When a take-out robot's carriage overruns, this part under its 20 mm aluminium plate must push in the 8 mm rod of a shock absorber, whose axis lies 24 mm below the plate's underside. The stop takes 131 J over 24 mm, a mean of 5.5 kN, and the rod's end has a 6 mm flat. From the rod's axis there is 23 mm sideways to a guide block, and from the part's middle 27 mm along the travel to a switch; a fixed steel cam passes 43 mm below the plate. The hall air carries oil mist, and 300 are needed a year.

The job is a solid face in the rod's line, and a joint that survives the push 24 mm below it. A plain block milled from S235 in two set-ups does this; zinc plating keeps off rust.

It is 40 mm long, 30 mm wide and 39 mm high, which leaves 4 mm above the cam. The rod meets it 15 mm above its lower edge. Two M8 threads stand 20 mm apart along the travel, tapped 16 mm deep from above. At the mean force the screws' cores see 5,500 / 66 mm² = 83 MPa in shear. The tipping moment of 132 Nm puts about 4 kN into the farther screw.

The rod's flat presses with 5,500 / 28.3 = 194 MPa, below the steel's 235 MPa but not by much. A hard stop may leave a dent, so the face should be looked at after one.

The model, in CadQuery:

```python
"""Striker. x runs along the travel, from the part's middle; z is the height in the machine, with the plate's underside at z = 444 and the rod's axis at y = 0, z = 420."""

import math
import cadquery as cq

PITCH = {8: 1.25}
Z_SEAT = 404
GUIDE_H = 40
PLATE = 20
STRIKER = dict(l=40, w=30, z0=405, screws=10)
CARRIAGE_Z = Z_SEAT + GUIDE_H

# grip: what lies between head and thread
d, length, grip = 8, 25, PLATE - 8.5

# Tapped to depth, and drilled that many pitches further.
depth = math.ceil(length - grip + 1.5 * PITCH[d])
beyond = 3
drill = round(d - PITCH[d] + 0.01, 1)

result = (
    cq.Workplane("XY", origin=(0, 0, STRIKER["z0"]))
    .rect(STRIKER["l"], STRIKER["w"])
    .extrude(CARRIAGE_Z - STRIKER["z0"])
    .edges("|Z")
    .fillet(2)
    .faces(">Z")
    .workplane(origin=(0, 0, CARRIAGE_Z))
    .pushPoints([(side * STRIKER["screws"], 0) for side in (-1, 1)])
    .cboreHole(drill, d, depth, depth + beyond * PITCH[d])
)
```
